- Holds the lower edge of a robot's side panel to its base plate. One on each side, so 80 a year.
- Datum: mid-length, where the panel's inner face (y = 0, inward positive) meets the plate's top (z = 0).
- The 10 mm base plate has countersunk holes for M5 at x ±100, y 16.
- The 3 mm panel has M5 clearance holes at x -130, 0 and 130, z 15.
- Gear housings begin at x ±180. On one side of the robot a 9 mm lead rises through the plate at x -150, y 19.
- Load: blows on a stop button in the middle of the panel, say 250 N inward.
- Dry indoor air; out of sight.

This is a bar with five threads, so I saw it from square aluminium bar, then drill and tap it. A bent angle would need nuts or inserts for the same screws.

A section of 22 x 22 puts 3.5 mm of metal behind the vertical M5 threads, which lie 16 in from the panel, and 4.5 above the horizontal ones. The vertical threads are 14 deep and the horizontal ones 12. They stand at different places along the bar, so no two holes meet.

The length is 276. That leaves 8 beyond the outer panel screws and ends 12 short of the lead's centre. A bar filling the space between the housings would block the lead. Since the bar is symmetrical about its middle, the same piece fits both sides. It stays bare, as nobody sees it.

CAD program (CadQuery, mm):

```python
"""Bottom rail."""

import cadquery as cq

PITCH = {2.5: 0.45, 3: 0.5, 4: 0.7, 5: 0.8, 6: 1, 8: 1.25}

SIDE_Y = 228
RAIL_W = 22
BOTTOM_RAIL_L = 276
RAIL_SCREW_UP = 15
RAIL_SCREWS_X = (-130, 0, 130)
BOTTOM_RAIL_FIX = (-100, 100)
RAIL_FIX_Y = 212

d = 5  # the thread's diameter
pitch = PITCH[d]
core = round(d - (pitch - 0.01), 1)  # the drill that goes before the tap

# A rail lies along x; its face z = 0 is screwed to a plate and y = 0 carries the panel.
plate_screws = [(x, SIDE_Y - RAIL_FIX_Y) for x in BOTTOM_RAIL_FIX]
panel_screws = [(x, RAIL_SCREW_UP) for x in RAIL_SCREWS_X]

length = BOTTOM_RAIL_L

rail = (
    cq.Workplane("XY")
    .box(length, RAIL_W, RAIL_W, centered=(True, False, False))
    # plate screws
    .pushPoints(plate_screws).circle(d / 2).cutBlind(14)
    .pushPoints(plate_screws).circle(core / 2).cutBlind(14 + 2 * pitch)
    # panel screws
    .copyWorkplane(cq.Workplane("XZ"))
    .pushPoints(panel_screws).circle(d / 2).cutBlind(-12)
    .pushPoints(panel_screws).circle(core / 2).cutBlind(-(12 + 2 * pitch))
)

result = rail
```
